Four of these hold the motors of a quadcopter, so 8,000 are made a year. Measured from the aircraft's centre, where four arms meet at right angles, each is clamped between two flat plates, the upper reaching 35.4 mm out and the lower 36.6 mm, by M3 screws at 21.6 and 30 mm. The inner screw also holds the electronics and must stay in place when a crew changes an arm. The motor's axis is at 170 mm and it lifts 18 N; its 24.5 mm foot has four M3 threads, 3.5 mm deep, on a 19 mm circle at 45 degrees to the arm, and a turning screw head with a 7 mm washer lies at its centre, reaching 1.2 mm below the foot. Motor leads run along the top under a guard 10 mm wide. The rear arms touch the ground on landing. Low mass counts, and so does the price of the material.

With 18 N on a lever of 134.6 mm, bending settles the section. I take 7075-T6, 15 mm wide and 5 mm thick: stiff enough, and far cheaper than carbon sheet. Solid, it would weigh about 40 g, so it's milled out from below to about 25 g.

The first 40 mm stay solid for the clamp. Then a groove, 6 widening to 8.5 mm, leaves a 0.8 mm skin that keeps the top flat for leads and guard. Where it begins the stress is about 56 MPa, a ninth of yield.

The root is a right-angled point that butts against its neighbours. An open 3.2 mm fork slides round the inner screw, so only the outer screw comes out.

The pad is 24 mm wide, with a recess that leaves a 2 mm floor and a 1 mm rim. Motor screws bear on that floor and their heads stay off the ground. An 8 mm hole clears the turning screw. The top edges are chamfered 0.5 mm to spare the leads.

CAD program (CadQuery, mm):

```python
"""Arm. Solid in the clamp, then a channel that opens downward; the chamfer keeps its edge off the leads."""

import math
import cadquery as cq

WHEELBASE = 340
MOTOR_R = WHEELBASE / 2
ARM_T = 5
M3_HOLE = 3.2
CORNER_R = 1.5
STACK_PITCH = 30.5  # the standard 30.5 x 30.5 flight stack
STACK_R = STACK_PITCH / math.sqrt(2)
ARM_SCREW_R = 30
POCKET_SKIN, POCKET_R = 0.8, 2.8  # the alloy pieces are lightened from below
ARM_W, PAD_W, ARM_TIP_W = 15, 24, 7
PAD_FLARE, PAD_FROM, PAD_TO, ARM_L = 143, 160, 177, 187
ARM_ROOT_GAP, ARM_CHAMFER = 0.1, 0.5  # the roots butt within this gap
MOTOR_PCD, SHAFT_CLEAR_D = 19, 8  # motor foot: four M3 on a 19 circle
GROOVE_FROM, GROOVE_TO, GROOVE_ROOT_W, GROOVE_TIP_W = 40, 158, 6, 8.5  # starts clear of the clamp and widens toward the motor
RECESS_FROM = 154
PAD_RIM = 1
PAD_T = 2


def polar(r, degrees):
    return r * math.cos(math.radians(degrees)), r * math.sin(math.radians(degrees))


MOTOR_HOLES = [polar(MOTOR_PCD / 2, 45 + 90 * k) for k in range(4)]
ARM_HOLES = [(ARM_SCREW_R, 0)] + [(MOTOR_R + x, y) for x, y in MOTOR_HOLES]
PAD_OUTLINE = [(PAD_FLARE, ARM_W / 2), (PAD_FROM, PAD_W / 2), (PAD_TO, PAD_W / 2), (ARM_L, ARM_TIP_W / 2)]


def about_arm(half):
    return [(x, -y) for x, y in half] + half[::-1]


def arm_blank():
    """Lies along x from the aircraft's middle. The fork slides over the stack screw and stops on it, so one screw frees the arm."""
    fork = cq.Workplane("XY").slot2D(2 * STACK_R + M3_HOLE, M3_HOLE).extrude(ARM_T)
    return (
        cq.Workplane("XY")
        .polyline([(ARM_ROOT_GAP, 0)] + about_arm([(ARM_ROOT_GAP + ARM_W / 2, ARM_W / 2)] + PAD_OUTLINE))
        .close()
        .extrude(ARM_T)
        .cut(fork)
        .edges("|Z")
        .filter(lambda e: e.Center().x > PAD_FLARE - 1)
        .fillet(2 * CORNER_R)
        .edges("|Z")
        .filter(lambda e: e.Center().x < ARM_W)
        .fillet(2 * ARM_CHAMFER)
    )


def arm_groove():
    return (
        cq.Workplane("XY")
        .polyline(about_arm([(GROOVE_FROM, GROOVE_ROOT_W / 2), (GROOVE_TO, GROOVE_TIP_W / 2)]))
        .close()
        .extrude(ARM_T - POCKET_SKIN)
        .edges("|Z")
        .fillet(POCKET_R)
    )


def pad_recess():
    beyond = (
        cq.Workplane("YZ", origin=(RECESS_FROM, 0, 0))
        .rect(2 * PAD_W, 2 * ARM_T)
        .extrude(ARM_L - RECESS_FROM)
    )
    return (
        cq.Workplane("XY")
        .polyline(about_arm(PAD_OUTLINE))
        .close()
        .offset2D(-PAD_RIM, "intersection")
        .extrude(ARM_T - PAD_T)
        .intersect(beyond)
        .edges("|Z")
        .fillet(POCKET_R)
    )


arm = (
    arm_blank()
    .faces(">Z")
    .edges()
    .chamfer(ARM_CHAMFER)
    .cut(arm_groove())
    .cut(pad_recess())
    .copyWorkplane(cq.Workplane("XY", origin=(0, 0, ARM_T)))
    .pushPoints(ARM_HOLES)
    .hole(M3_HOLE)
    .pushPoints([(MOTOR_R, 0)])
    .hole(SHAFT_CLEAR_D)
)

result = arm
```
